An 11.5 kg ring transformer stands on a 1.2 mm steel shelf, on a resin foot 76 mm in diameter. One M8 bolt goes down through its centre, tightened to 8 N m, which is about 5 kN. The thin shelf needs backing there, and the weight should be led toward its stiff places.

Datum: the bolt's axis at the shelf's underside; x right, y rear, z up. In front, the brim of a cross stiffener ends at y -48. Behind, the shelf's rear flange has its inner face at y 110.8. A screw 4.2 mm thick comes through that flange at x 11, z -12.8, and its tip reaches y 103.7.

The bolt's flange nut is 17.9 mm across and is tightened with a socket from below. Nothing may hang lower than z -23.8, where the shelf slides on its runners. The shelf is coated after assembly. Annual need: 4,500.

The bearer backs the shelf under the nut and works as a short beam between stiffener and rear flange. A channel, open downward, does both. It is laser cut and folded from 1.52 mm steel, spot welded to the shelf by its web and powder coated with it.

The web is 44 mm wide with a 9 mm hole for the bolt. Together with the shelf it puts 2.7 mm of steel between nut and resin foot. Between the legs 41 mm stay free, enough for the nut and a socket.

The legs are 20 mm high, so they end 3.8 mm above the shelf's sliding edges. The length of 154 mm leaves 2 mm to the stiffener and 2.8 mm to the rear flange, so little unsupported sheet remains at either end. The tip of the screw in the rear flange ends inside the open channel and touches nothing.

The transformer's weight bends it with at most 113 N x 154 mm / 4 = 4.3 N m. Across the bolt hole the section modulus is 0.31 cm³, which gives 14 MPa.

The part in FreeCAD (millimetres):

```python
"""Ring bearer. Channel, spot welded by its web under the shelf; the compensating transformer's bolt passes through it on the z axis."""

import FreeCAD as App
import Part
from FreeCAD import Vector

STOUT = 1.52
CLEAR = {3: 3.4, 4: 4.5, 5: 5.5, 6: 6.6, 8: 9}
STIFFENER_H = 20
BEARER_W, BEARER_SPAN = 44, (48, 202)  # under the compensating transformer, from the stiffener to the rear flange
COMPENSATOR_AT = (78, 94)

half, (front, rear) = BEARER_W / 2, BEARER_SPAN


def rounded_block(inset, radius):
    """Block along the bearer, inset from its sides and top, with its two long top edges rounded."""
    block = Part.makeBox(
        BEARER_W - 2 * inset,
        rear - front,
        STIFFENER_H - inset,
        Vector(-half + inset, front - COMPENSATOR_AT[1], -STIFFENER_H),
    )
    edges = [
        e for e in block.Edges
        if abs(e.CenterOfMass.z + inset) < 1e-6 and abs(e.CenterOfMass.x) > 1
    ]
    return block.makeFillet(radius, edges)


bearer = rounded_block(0, 2 * STOUT).cut(rounded_block(STOUT, STOUT))
bearer = bearer.cut(Part.makeCylinder(CLEAR[8] / 2, 2 * STIFFENER_H, Vector(0, 0, -STIFFENER_H)))

result = bearer
Part.show(result)
```
